Hollow shaft for a wrist motor, 3,030 rpm, 0.92 N m at peak. Zero is the face that the front bearing's inner ring bears on; plus is toward the gear. In mm:

- 0 to 4: front bearing, bore 20, held both ways against 85 N. From 4 to 6 the housing is 24.5 inside.
- 6 to 10: lip seal on 20.
- 13 to 25.5: wave generator, bore 19 with flats 18.06 apart, no play allowed.
- 28 to 32: lip seal on 17.
- −7 to −21: magnet rotor, bore 25, slid on from the rear.
- −26 to −30: rear bearing, bore 20.
- −34 to −40: brake disc, same bore as the generator, must float.
- −46.5 to −49.5: encoder ring, bore 17.5, with a set screw.

A 13 mm tube passes right through, turns slowly and must never touch. Grease at the gear end, dry behind. 800 a year.

The tube inside and the bearings outside leave little choice of section. A 14 mm bore gives 0.5 mm of air all round the tube, and the wall is 1.5 mm at its thinnest, under the 17 mm seal. Taken as an 18/14 tube at the flats, 0.92 N m gives only 1.3 MPa of shear. Wear and roundness matter, not strength.

So it is 42CrMo4, turned, hardened where the two seals run and ground. The journals are 20.01 for a light press in both bearings. A 22 mm shoulder stops the front bearing on one side, and a snap ring in a 19.2 mm groove on the other.

The rotor slides on from the rear over a 24.94 seat, which leaves a thin film for adhesive, and stops at a 28 mm collar. Two pairs of flats, 18 apart, drive the hubs. The generator's seat is 19.05, a press fit; the brake's is 18.96, so its disc floats. The tail is 17.46 for the encoder ring.

CAD program (CadQuery, mm):

```python
"""Motor shaft 17. Z = 0 is the drive's seat in the housing; the brief's zero, the front bearing's face, lies at z = 5."""

import math
import cadquery as cq

PRESS = 0.02
HUB_PRESS = 0.05
SLIP = 0.04
BOND = 0.06
LEAD_IN = 0.5
EDGE = 0.3
BORE_SEAL_WIDTH = 4
SPRING_GAP = 2
ENCODER_HUB = 3.5

stack = (4, 3, 3, 14, 8)  # thicknesses: cartridge flange, end shield, flexspline brim, roller bearing, circular spline
iron, winding = 14, 4  # lamination stack, end winding
shaft_d, bearing_width, shaft_bore, nose_d = 20, 4, 14, 17
snap_ring = (19.2, 1.2)  # groove, thickness
brake_length = 13

# Levels ahead of the seat
flange_top, ring_top = stack[0], sum(stack[:4])
spline_top = sum(stack) + 1
front_bearing = flange_top + 1
snap_level = front_bearing + bearing_width
wave_top, wave_hub = spline_top - 2.5, ring_top - 6
nose_top = spline_top + BORE_SEAL_WIDTH - 1
# Levels behind it
iron_top = flange_top - 2 - winding
iron_back = iron_top - iron
floor = iron_back - winding - 1
spring_seat = floor - bearing_width - SPRING_GAP
back = spring_seat - 1
brake_back = back - brake_length
end = brake_back - ENCODER_HUB
# Diameters that follow from the others
rotor_seat, hub_d, flats, tail_d = shaft_d + 5, shaft_d - 1, shaft_d - 2, shaft_d - 2.5
journal, shoulder, collar = shaft_d + PRESS / 2, shaft_d + 2, rotor_seat + 3
hub, seat, brake, tail = hub_d + HUB_PRESS, rotor_seat - BOND, hub_d - SLIP, tail_d - SLIP


def corners(outline):
    """A closed outline of (diameter, z) or (diameter, z, chamfer) as plain (diameter, z) corners."""
    points = []
    for k, (d, z, *chamfer) in enumerate(outline):
        if not chamfer:
            points.append((d, z))
            continue
        for next_d, next_z, *_ in (outline[k - 1], outline[(k + 1) % len(outline)]):
            share = chamfer[0] / math.hypot((next_d - d) / 2, next_z - z)
            points.append((d + (next_d - d) * share, z + (next_z - z) * share))
    return points


outline = [
    (nose_d, nose_top, LEAD_IN), (nose_d, wave_top),
    (hub, wave_top, LEAD_IN), (hub, wave_hub), (journal, wave_hub, EDGE), (journal, front_bearing),
    (shoulder, front_bearing), (shoulder, iron_top + 2), (collar, iron_top + 2, EDGE), (collar, iron_top),
    (seat, iron_top), (seat, iron_back, LEAD_IN), (shoulder, iron_back), (shoulder, floor),
    (journal, floor), (journal, back, EDGE), (brake, back), (brake, back - 7, EDGE),
    (flats - EDGE, back - 7), (flats - EDGE, brake_back - 0.5), (tail, brake_back - 0.5), (tail, end, EDGE),
    (shaft_bore, end), (shaft_bore, nose_top),
]

shaft = (
    cq.Workplane("XZ")
    .polyline([(d / 2, z) for d, z in corners(outline)])
    .close()
    .revolve(360, (0, 0, 0), (0, 1, 0))
)

snap_groove = (
    cq.Workplane("XY", origin=(0, 0, snap_level))
    .circle(collar)
    .circle(snap_ring[0] / 2)
    .extrude(snap_ring[1] + 0.1)
)
shaft = shaft.cut(snap_groove)

# From and to, of the flats for the wave generator and for the brake's hub.
for flat_start, flat_end in [(wave_hub, wave_top), (back, back - 7)]:
    shaft = shaft.cut(
        cq.Workplane("XY", origin=(0, 0, flat_start))
        .rarray(1, flats + 4, 1, 2)
        .rect(shaft_d, 4)
        .extrude(flat_end - flat_start)
    )

result = shaft
```
